Hold a vacuum filter beside a square beam that swings through 180 degrees. The beam is an 80 x 80 mm tube with 6 mm corners, hot-dip galvanised after welding. Datum is the middle of its side face. The filter's axis runs along the beam and lies 188 mm out from the face and 93 mm below the middle, as seen along the beam.

The filter is a can 100 mm across, under 1 kg. On its flat end are two G1/2 ports, 24 mm either side of the axis in the outward direction, and two M8 threads, 34 mm above and below the axis. The ports take fittings with a 24 mm hexagon, 16 mm long, which must be tightened with the filter in place. People will grab the can: allow 200 N along the beam. Quantity 20 a year.

The filter's ports and threads are all on one flat end, so a single plate across the beam can carry it. It is laser-cut from 5 mm S355, welded edge-on to the beam and galvanised with it.

A web runs from the beam, widening a little, to a disc of 100 mm, the size of the can. At the root it is 56 mm high. That keeps the weld on the flat of the side, clear of the tube's corners.

The can's own weight hardly matters. The hand does. The web slopes down to the can, so its weakest section is the cut square across it from the lower corner of the root, 51.6 mm wide and 197 mm from the can's axis: 200 N at 197 mm is 39,400 N mm on 51.6 x 5² / 6 = 215 mm³, or 183 MPa, just over half the yield.

Two 32 mm holes let the fittings through, as a 24 mm hexagon measures 27.7 mm over its corners. In a 5 mm plate, 11 mm of the hexagon stands out for the spanner. Two 9 mm holes take the M8 bolts.

The part in build123d (millimetres):

```python
"""Filter arm, seen along the beam: x points out from the beam, y up.

The origin is the axis that the beam swings about; the middle of the beam's side face is at x = 40, y = 305.
"""

from build123d import *

CLEAR = {3: 3.4, 4: 4.5, 5: 5.5, 6: 6.6, 8: 9, 10: 11, 12: 13.5}
ARM_L = 243
ARM_FOOT = (220, 80, 12)
BEAM_PLATE_T = 10
MAIN_A = 80
MAIN_Z = ARM_L + ARM_FOOT[2] + BEAM_PLATE_T + MAIN_A / 2
FILTER_D = 100
FILTER_AT = (228, 212)
FILTER_ARM_T, FILTER_PORTS, FILTER_SCREWS = 5, 24, 34
CUT = Mode.SUBTRACT

(x, z), r = FILTER_AT, FILTER_D / 2
with BuildPart() as arm:
    with BuildSketch():
        Polygon((MAIN_A / 2, MAIN_Z - 28), (x - 20, z - 30), (x + 16, z + 34), (MAIN_A / 2, MAIN_Z + 28), align=None)
        with Locations(FILTER_AT):
            Circle(r)
            with GridLocations(2 * FILTER_PORTS, 0, 2, 1):
                Circle(16, mode=CUT)
            with GridLocations(0, 2 * FILTER_SCREWS, 1, 2):
                Circle(CLEAR[8] / 2, mode=CUT)
    extrude(amount=FILTER_ARM_T / 2, both=True)

result = arm.part
```
